On a rotary table an eccentric sleeve swings the worm out of mesh. This part turns the sleeve by a lever, stops it at the bottom and carries a dial.

Datum: the sleeve's end shoulder; sizes in mm. A 27.96 nose stands 8.5 out from it. Beyond the nose a bearing and a nut, up to 28 across, spin until 22.5. The sleeve swings 60° downward about an axis 3.46 behind the nose's and 2 below it. A fixed 4 mm pin, 22.5 from that axis and 45° above the front, reaches 2.5 past the shoulder and must end the swing. The lever has an M6 stud, 9 long, and points forward at 5 from the shoulder in mesh. The dial has a 44 bore, is 12 thick and starts at 10; it must turn for zeroing. Another dial begins at 22.2. The lever may see 150 N. 1,500 a year.

This is a stepped ring, turned from free-cutting steel and chromed. The first 10 mm are 52 mm across, which leaves 12 mm of wall round the nose, enough for the lever's 9 mm stud without touching it. Two M5 set screws at right angles grip the nose. A 43.96 mm spigot then carries the dial and ends at 21.5 mm, just short of the next one. Past the nose the bore opens to 30 mm, so bearing and nut spin clear.

The stop is a curved track milled 3 mm deep into the shoulder face. It follows the swing's own axis, not the collar's, at 22.5 mm radius. It is 5 mm wide for the 4 mm pin. One end meets the pin after 60 degrees. The other runs 12 degrees past the in-mesh position, so that the pin never decides how deep the worm meshes.

The model, in build123d:

```python
"""Switch collar."""

from math import cos, degrees, radians, sin
from build123d import *

RUN = 0.04
EDGE = 0.5
ECC, ECC_ANGLE = 4, 30  # the nose's offset from the swing's axis, and its angle above the front in mesh
OFFSET, SWING = (ECC * cos(radians(ECC_ANGLE)), ECC * sin(radians(ECC_ANGLE))), 2 * ECC_ANGLE
BOSS_S = 120
NOSE_D = 28
NOSE_S = 139
RETAINER_T = 10
PIN_D = 4
PIN_OUT = 3
PIN_R = 22.5
PIN_ANGLE = 45
TRACK_W = 5
TRACK_SPARE = 12
SWITCH_D, SWITCH_S, SWITCH_T, SWITCH_SPIGOT, SWITCH_BORE = 52, BOSS_S + RETAINER_T + EDGE, 10, 44, 30
SWITCH_SCREW_ANGLES = (180, 270)
VERNIER_T = 12
DOWN = (Align.CENTER, Align.CENTER, Align.MAX)
CUT = Mode.SUBTRACT


def polar(r, angle):
    return r * cos(radians(angle)), r * sin(radians(angle))


def radial(d, angle, z):
    """A place on a round face, with its Z pointing outward."""
    return Rot(Z=angle) * Pos(d / 2, 0, z) * Rot(Y=90)


def step(d, z0, z1, c0=0, c1=0):
    """One diameter of a turned outline, with its chamfers (negative in a bore)."""
    return [(d - 2 * c0, z0)] * bool(c0) + [(d, z0 + abs(c0)), (d, z1 - abs(c1))] + [(d - 2 * c1, z1)] * bool(c1)


def turned(outside, inside=None, mode=Mode.ADD):
    """Revolves what lies between two outlines of (diameter, z), both with z rising."""
    inside = inside or [(0, outside[0][1]), (0, outside[-1][1])]
    with BuildSketch(Plane.XZ) as section:
        Polygon([(d / 2, z) for d, z in outside + inside[::-1]], align=None)
    revolve(section.sketch, Axis.Z, mode=mode)


def drilled(d, depth):
    Cylinder(d / 2, depth, align=DOWN, mode=CUT)


SWITCH_L = SWITCH_T + VERNIER_T - EDGE
SWITCH = (step(SWITCH_D, 0, SWITCH_T, EDGE, EDGE) + step(SWITCH_SPIGOT - RUN, SWITCH_T, SWITCH_L, 0, EDGE),
          step(NOSE_D, 0, NOSE_S - SWITCH_S, -EDGE) + step(SWITCH_BORE, NOSE_S - SWITCH_S, SWITCH_L, 0, -EDGE))
SWITCH_HOLES_AT = 5
TRACK = [Vector(polar(PIN_R, PIN_ANGLE + turn)) - Vector(OFFSET) for turn in (-TRACK_SPARE, SWING - degrees((TRACK_W - PIN_D) / 2 / PIN_R))]

with BuildPart() as collar:
    turned(*SWITCH)
    with Locations([radial(SWITCH_D, angle, SWITCH_HOLES_AT) for angle in SWITCH_SCREW_ANGLES]):
        drilled(5, SWITCH_D / 2)
    with Locations(radial(SWITCH_D, 0, SWITCH_HOLES_AT)):
        drilled(6, SWITCH_D / 2)
    with BuildSketch():
        with BuildLine(mode=Mode.PRIVATE):
            arc = RadiusArc(*TRACK, -PIN_R)
        SlotArc(arc, TRACK_W)
    extrude(amount=PIN_OUT, mode=CUT)

result = collar.part
```
